Each of five side-by-side cable drives, 75 mm apart, ends in a block that holds the tail of its ball screw and the cable's sheath. From the screw's axis: the bed is 50.5 mm below, with two M8 screws at ±14 mm and two 5 mm dowels at ±26 mm that stand out 8 mm. A tie bar lies 54 mm above, with M6 screws at ±12 mm, and its tongue, 2 mm deep, butts against the block's inner face. The tail runs in a 10 x 26 x 8 mm bearing that must slide endwise. An M8 adjuster, 38 mm above the axis, takes the sheath's thrust of up to 2,080 N toward the motor. A rubber buffer (M4) and a steel stop (M8) face the slide, 21 mm to either side. Side panels, on the outermost drives only, need M4 threads 12 and 42 mm up. The screws and dowels of bed, bar and panels all stand 15 mm behind the inner face. Ten blocks a year.

Sheath thrust acts 15 mm below the tie bar's contact and 88 mm above the bed, so the bar takes about 1,780 N and the foot only 300. The block is hardly stressed. Its 30 mm thickness is there for the adjuster's thread, the bearing and the screws in the foot.

It is milled from 6061-T6, 64 mm wide, which leaves 11 mm between drives. The bearing seat is 26.02 mm wide and 9.5 mm deep, so the outer ring can slide 1.5 mm as the screw warms. In the foot, one dowel has a reamed hole and the other a slot pointing at it: the pair fixes place and angle, though the dowels' distance may scatter. All blocks get the side panels' threads in both flanks. Only the outer ones use them, but one jig and one spare then serve all five.

The part in CadQuery (millimetres):

```python
"""Outlet block. z is the screw's axis, and runs from the inner face, z = 0, away from the motor; y is up."""

import cadquery as cq

X, Y, Z = cq.Vector(1, 0, 0), cq.Vector(0, 1, 0), cq.Vector(0, 0, 1)


def pair(a, b=0):
    return [(-a, b), (a, b)]


def on_y(pattern, y):
    return [(x, y, z) for x, z in pattern]


def on_z(pattern, z):
    return [(x, y, z) for x, y in pattern]


PITCH = {3: 0.5, 4: 0.7, 5: 0.8, 6: 1, 8: 1.25, 10: 1.5, 12: 1.75, 20: 2.5}
BEARINGS = {"6000": (10, 26, 8), "6001": (12, 28, 8), "6002": (15, 32, 9), "6004": (20, 42, 12), "7003": (17, 35, 10), "7004": (20, 42, 12), "7201": (12, 32, 20), "32006": (30, 55, 17)}
DOWEL_5 = (5, 16)
DOWEL_PLAY = 2  # of two dowels, the second stands in a slot that is so much longer than wide
LEAD_IN = 0.5
FLOAT = 1.5  # how far a floating bearing can slide in its seat


def floating(bearing):
    """Diameter (G7) and depth of a seat in which the outer ring floats."""
    return BEARINGS[bearing][1] + 0.02, BEARINGS[bearing][2] + FLOAT


RAIL_SUNK = 1.5  # the bed's top, where the block stands, is this much higher than the seat of the slide's rail
DRIVE_H = 52
DRIVE_W, DRIVE_BLOCK_T, DRIVE_TOP, ROPE_H, DRIVE_SCREW_X, DRIVE_DOWEL_X = 64, 30, 54, 38, 14, 26
TIE_SCREW_X = 12
BLOCK_FOOT = DRIVE_H - RAIL_SUNK
END_BUFFER = (-21, 0)
END_STOP = (21, 0)
GUARD_SIDE_SCREWS = (12, 42)


def toward(point, into):
    """The place of a screw or tool at a point, with its -z along the given way."""
    return cq.Location(cq.Plane(origin=point, normal=-into))


def lathe_body(outline):
    return cq.Workplane("XZ").polyline(outline).close().revolve(360, (0, 0, 0), (0, 1, 0)).val()


def hole(body, points, into, d, depth, kind="drill", through=False):
    """Holes of one kind: drill, ream, seat or tap."""
    r, over = d / 2, 1 if through else 0
    if kind in ("ream", "seat"):
        outline = [(r + LEAD_IN, 0), (r, -LEAD_IN)]
    else:
        outline = [(r, 0)]
    outline.append((r, -depth - over))
    if kind in ("tap", "ream") and not through:
        r, depth = ((d - PITCH[d]) / 2, depth + 2 * PITCH[d]) if kind == "tap" else (r - 0.08, depth + 1)
        outline += [(r, outline[-1][1]), (r, -depth)]
    point = 0 if through or kind == "seat" else 0.6 * r
    cutter = lathe_body([(0, 0), *outline, (0, -depth - over - point)])
    for p in points:
        body = body.cut(cq.Workplane(obj=cutter.moved(toward(p, into))))
    return body


def tapped(body, points, into, m, depth, through=False):
    return hole(body, points, into, m, depth, "tap", through)


def seat(body, point, into, d, depth):
    """A bored seat with a lead-in and a flat shoulder."""
    return hole(body, [point], into, d, depth, "seat")


def dowel_slot(body, point, into, d, depth):
    """As wide as its dowel, with a lead-in. It points along x at the other dowel, so that it sets the angle and leaves their distance free."""
    mouth = cq.Plane(origin=point, xDir=X, normal=into)
    for width, deep, taper in ((d, depth, 0), (d + 2 * LEAD_IN, LEAD_IN, 45)):
        body = body.cut(cq.Workplane(mouth).slot2D(DOWEL_PLAY + width, width).extrude(deep, taper=taper))
    return body


def drive_block():
    middle, deep = DRIVE_BLOCK_T / 2, DOWEL_5[1] / 2 + 1
    body = (
        cq.Workplane("XY")
        .box(DRIVE_W, BLOCK_FOOT + DRIVE_TOP, DRIVE_BLOCK_T, centered=(True, False, False))
        .translate((0, -BLOCK_FOOT, 0))
    )
    body = tapped(body, on_y(pair(DRIVE_SCREW_X, middle), -BLOCK_FOOT), Y, 8, 17)
    first, second = on_y(pair(DRIVE_DOWEL_X, middle), -BLOCK_FOOT)
    body = hole(body, [first], Y, DOWEL_5[0], deep, "ream")
    body = dowel_slot(body, second, Y, DOWEL_5[0], deep)
    body = tapped(body, on_y(pair(TIE_SCREW_X, middle), DRIVE_TOP), -Y, 6, 14)
    for way in (-1, 1):
        body = tapped(body, [(way * DRIVE_W / 2, y, middle) for y in GUARD_SIDE_SCREWS], X * -way, 4, 10)
    return body


d, w = floating("6000")
p = drive_block()
p = seat(p, (0, 0, 0), Z, d, w)
p = hole(p, [(0, 0, 0)], Z, round(d) - 4, DRIVE_BLOCK_T, through=True)
p = tapped(p, [(0, ROPE_H, 0)], Z, 8, DRIVE_BLOCK_T, through=True)
p = tapped(p, on_z([END_BUFFER], 0), Z, 4, 8)
p = tapped(p, on_z([END_STOP], 0), Z, 8, 14)

result = p
```
